- Hinge pin for the parallel links that carry a mower's cutting deck. Three alike are used in each mower, 30,000 a year.
- Each pin crosses the whole linkage. The outer faces of the two links are 93.5 mm apart, and each link is 3 mm thick with a 9.65 mm eye.
- Between the links it passes two plastic bearings with 9.7 mm bores, close beside the links.
- Load: up to 820 N across the pin when the deck hits a root, half at each end.
- The links swing 16° each way, slowly.
- It must stay in place under vibration and come out for service.
- Room beyond each link: 10 mm.
- Damp, with grass and grit.

Strength hardly matters here: 410 N on a 9.5 mm pin is 410 / 71 = 6 MPa in shear. The diameter comes from the bores, with 0.15 mm of play in the links.

With 30,000 a year, heading from wire wastes almost nothing. The head is 14 mm across and 3 mm thick. It uses 6.5 mm of wire, well under one diameter, so a single blow forms it. C10C is soft enough for that.

At the other end a groove is rolled to 8 mm for a standard E-clip, which a screwdriver removes. It starts 93.7 mm from the head, so the links keep 0.2 mm of side play and can't be pinched. The tip is chamfered to find its way through four holes. Zinc plating holds off rust; it will wear where the pin turns, and that is accepted at such a slow swing.

The part in build123d (millimetres):

```python
"""Link pin."""

from math import cos, radians, tan
from build123d import *

LINK_T = 3.04
LINK_Y = 43.7
PIN_D = 9.5
PIN_GROOVE = 8
PIN_GROOVE_WIDTH = 1.05


def corners(points):
    return zip([points[-1], *points[:-1]], points, [*points[1:], points[0]])


def half_turn(a, p, b):
    return radians((p - a).get_angle(b - p)) / 2


def outline(points, plane=Plane.XY):
    """A closed wire of lines and corner arcs."""
    bends = []
    for (a, p, b), point in zip(corners([Vector(*q[:2]) for q in points]), points):
        r, half = point[2] if len(point) > 2 else 0, half_turn(a, p, b)
        back, ahead = (a - p).normalized(), (b - p).normalized()
        middle = p + (back + ahead).normalized() * (r / cos(half) - r) if r else None
        bends.append((p + back * r * tan(half), middle, p + ahead * r * tan(half)))
    edges = []
    for _, (start, middle, end), following in corners(bends):
        if middle is not None:
            edges.append(Edge.make_three_point_arc(start, middle, end))
        edges.append(Edge.make_line(end, following[0]))
    return Wire(edges).moved(plane.location)


def turned(profile):
    """An outline in radius and z, revolved about z."""
    return Solid.revolve(Face(outline([(max(r, 0), *rest) for r, *rest in profile], Plane.XZ)), 360, Axis.Z)


GEAR_Y = LINK_Y + LINK_T
PIN_GRIP = 2 * GEAR_Y + 0.2


def pin_profile(grooved=True):
    r, root, land = PIN_D / 2, PIN_GROOVE / 2, PIN_GRIP + PIN_GROOVE_WIDTH
    groove = [(r, PIN_GRIP), (root, PIN_GRIP), (root, land), (r, land)] if grooved else []
    return [(0, -3), (6.6, -3), (7, -2.6), (7, 0), (r, 0), *groove, (r, PIN_GRIP + 2.5), (r - 0.8, PIN_GRIP + 3.3), (0, PIN_GRIP + 3.3)]


with BuildPart() as part:
    add(turned(pin_profile()))

result = part.part
```
